- Seals a removable plate over an opening in a chiller's tank lid against splashes and damp air. The tank is vented, so there is no pressure.
- Positions in mm from the opening's centre, as (right, back).
- Opening 122 x 75, plate 148 x 101, both on the datum with 6.5 mm corners. Near a filler tube at (62.5, -44.5) both are cut back, the opening to a radius of 37 and the plate to 29.
- Five metal stops, 7 across, hold the two faces 2 apart: (-67.5, -44), (0, -44), (67.5, 0), (67.5, 44), (-67.5, 44). Each has an M4 screw through it.
- Water or glycol, -10 to 40 °C. The plate comes off when the pump is changed.
- 2,000 a year.

The plate has only five screws, up to 135 mm apart, so the seal must yield at a low force. Solid rubber squeezed as far would bow the plate between them. I use closed-cell EPDM foam, which stands water and glycol and soaks up neither.

It is 3 mm thick as cut. The stops let it close to 2 mm, a squeeze of 1 / 3 = 33%, however hard the screws are turned.

The ring is one piece without a joint. It is 13 mm wide and narrows to 8 mm beside the filler, where the two arcs leave no more. The five holes are 7 mm, so the stops locate it, and 3 mm of foam remains on each side of them. That is still wide enough to cut cleanly with a steel-rule die.

The part in build123d (millimetres):

```python
"""Deck gasket. The origin is the tank lid's centre; the opening's centre, from which the brief measures, lies at HATCH_AT."""

from build123d import *

FILLER = (70, 85)
TANK_Y = 121
RIM_W = 13
GASKET = 3
LID_STOP_D = 7
LID_FILLER = (FILLER[0], FILLER[1] - TANK_Y)
HATCH = (122, 75)
HATCH_AT = (7.5, 8.5)
HATCH_CLEAR = 37
LAND_CLEAR = 29
HATCH_SCREWS = [(HATCH_AT[0] + i * (HATCH[0] + RIM_W) / 2, HATCH_AT[1] + j * (HATCH[1] + RIM_W) / 2) for i, j in ((-1, -1), (0, -1), (1, 0), (1, 1), (-1, 1))]


def hatch(land, clear):
    """The hatch's outline with a land round it, kept clear of the filler."""
    with BuildSketch() as outline:
        with Locations(HATCH_AT):
            Rectangle(HATCH[0] + 2 * land, HATCH[1] + 2 * land)
        with Locations(LID_FILLER):
            Circle(clear, mode=Mode.SUBTRACT)
        fillet(outline.vertices(), RIM_W / 2)
    return outline.face()


def pierced(blank, holes):
    with BuildPart() as plate:
        add(blank)
        for d, places in holes:
            with Locations(*places):
                Hole(d / 2)
    return plate.part


with BuildPart() as gasket:
    extrude(hatch(RIM_W, LAND_CLEAR), amount=GASKET)  # as cut
    extrude(hatch(0, HATCH_CLEAR), amount=GASKET, mode=Mode.SUBTRACT)

result = pierced(gasket.part, [(LID_STOP_D, HATCH_SCREWS)])
```
